A robot's cables run through hollow gear shafts that spin at up to 4,700 rpm. This part stands still in the shaft and keeps the cables from touching it.

- It hangs from a steel sheet with a 33.4 mm hole on the shaft's axis. Two M3 threads in the sheet are at x −8, y ±22.5.
- The tightest spinning bore is 36 mm. It begins 14.5 mm below the sheet's top and ends 133 mm below it.
- Inside, a bundle of 21.5 mm twists up to 165° each way and rubs on the wall; it enters from above over an arch. At one joint it bends off sideways from 148 mm below the sheet's top, on a radius of 34 mm.
- Above the sheet, a motor plate comes to x +22.9.
- Some grease is present.
- 800 a year; one design must serve both joints.

Cables rub here for years, so I want a slippery plastic that grease doesn't harm: acetal. A long tube with a thin wall and a flange, 800 times a year, suits injection moulding.

The tube is 33 mm outside and 30 mm inside at the flange, with a wall of 1.5 mm. Both surfaces taper by 1.25 mm in radius over the length, about half a degree, so that core and cavity release. At the tip 27.5 mm remain for the 21.5 mm bundle. The gap to the spinning bore is 1.6 mm at its top and grows downward. At 139 mm the tube ends 6 mm beyond the shaft.

The flange is 58 mm across and 3 mm thick, cut flat at x 21 to clear the motor plate. The bore's upper edge has a 2 mm radius for the bending cables. The 0.8 mm radius at the tube's root is sunk into the flange, so the flange still sits flat on a hole only 0.4 mm larger than the tube.

The bore's lower edge has a 1 mm radius: at one joint the twisting cables bend away only 9 mm below it, and a sharp edge would wear into their insulation. The core draws out upward, so the cavity's floor forms this radius. Core and floor meet in the bore 1 mm above the tip, and must leave no flash there.

The model, in OpenSCAD:

```openscad
// Cable sleeve.

$fn = 180;

SLEEVE_D = 33;
SLEEVE_BORE = 30;
SLEEVE_L = 139;
SLEEVE_TAPER = 1.25;
SLEEVE_FLANGE_D = 58;
SLEEVE_FLANGE_T = 3;
SLEEVE_FLAT = 21;
SLEEVE_SCREWS = [[-8, 22.5], [-8, -22.5]];
SLEEVE_ROOT_R = 0.8;  // sunk into the flange, so that the sleeve still seats in its bracket's close hole
CLEARANCE = 3.4;  // M3
eps = 0.01;

r = SLEEVE_D / 2;
bore = SLEEVE_BORE / 2;
rim = SLEEVE_FLANGE_D / 2;
top = SLEEVE_FLANGE_T;
root = SLEEVE_ROOT_R;

function unit(v) = v / norm(v);
function xy(row) = [row[0], row[1]];

// The points of a fillet at corner c, between its neighbours p and n.
function bend(p, c, n, radius, steps = 24) =
    let (
        a = unit(c - p),
        b = unit(n - c),
        turn = acos(a * b),
        centre = c + unit(b - a) * radius / cos(turn / 2),
        start = c - a * radius * tan(turn / 2) - centre,
        sweep = cross(a, b) > 0 ? turn : -turn
    )
    [for (i = [0 : steps])
        let (t = sweep * i / steps)
        centre + [start[0] * cos(t) - start[1] * sin(t),
                  start[0] * sin(t) + start[1] * cos(t)]];

// An outline through the corners [x, y] or [x, y, radius].
function rounded(rows) =
    let (n = len(rows))
    [for (k = [0 : n - 1])
        each len(rows[k]) > 2
            ? bend(xy(rows[(k + n - 1) % n]), xy(rows[k]), xy(rows[(k + 1) % n]), rows[k][2])
            : [rows[k]]];

// Corners are [radius, z] or [radius, z, fillet].
module turned(rows) {
    rotate_extrude()
        polygon(rounded(rows));
}

relief = [[r, root, root], [r + 2 * root, root, root], [r + 4 * root, 0]];

difference() {
    turned([
        [bore, top, 2],
        [bore - SLEEVE_TAPER, -SLEEVE_L, 1],
        [r - SLEEVE_TAPER, -SLEEVE_L],
        each relief,
        [rim, 0],
        [rim, top]
    ]);

    // flat on the flange
    translate([SLEEVE_FLAT, -rim, -1])
        cube([rim, 2 * rim, top + 2]);

    // screw holes
    for (p = SLEEVE_SCREWS)
        translate([p[0], p[1], -eps])
            cylinder(d = CLEARANCE, h = top + 2 * eps);
}
```
